Two cords stop a robot's hinged lid when it is open, and each end of a cord needs an anchor. Half of the anchors are welded under a fixed strip, 30 mm wide and 3 mm thick; the other half go under the lid's 2 mm sheet. Both are 5052 aluminium.

The cord is 3 mm braided polyester. It passes through the anchor and is held by a 7 mm knot behind it. Its centre must lie 8 mm below the surface that the anchor is welded to. It pulls along the anchor's plane with up to 350 N when someone leans on the open lid: across the strip and nearly parallel to it, but nearly straight away from the lid's sheet. The cord mustn't chafe. Make 400 a year.

The load is a pull on a small eye, close to thin sheet. The lug is a 3 mm plate of 5052-H32, laser-cut, so that it welds to both neighbours.

Its foot is 34 mm long and spreads the load along the thin sheet. On the strip it is welded over 30 mm, where 350 N × 8 mm = 2.8 N m gives only 6 MPa.

The eye has a 6 mm radius round a 3.2 mm hole, which passes the cord and holds the knot. The metal round the hole is narrowest at the eye's free end, 4.4 mm. Even with no more than that on each side, the stress would be 350 / (2 × 4.4 × 3) = 13 MPa. The part is tumbled after cutting to take the sharp edge off the hole, where the cord would wear.

CAD program (CadQuery, mm):

```python
"""Stay lug. Its hole lies on the origin, its welded edge above it."""

import math
import cadquery as cq

T = 3  # sheet
PLAY = 0.2
LUG_FOOT_L, LUG_EYE_R, LUG_DROP = 34, 6, 8
CORD_D = 3


def polar(r, degrees):
    return r * math.cos(math.radians(degrees)), r * math.sin(math.radians(degrees))


flank_x, flank_y = polar(LUG_EYE_R, -55)
web = (
    cq.Workplane("XY")
    .polyline([
        (-flank_x, flank_y),
        (flank_x, flank_y),
        (LUG_FOOT_L / 2, LUG_DROP - T),
        (LUG_FOOT_L / 2, LUG_DROP),
        (-LUG_FOOT_L / 2, LUG_DROP),
        (-LUG_FOOT_L / 2, LUG_DROP - T),
    ])
    .close()
    .extrude(T)
)

lug = (
    cq.Workplane("XY")
    .circle(LUG_EYE_R)
    .extrude(T)
    .union(web)
    .faces(">Z")
    .workplane(origin=(0, 0, 0))
    .hole(CORD_D + PLAY)
)

result = lug
```
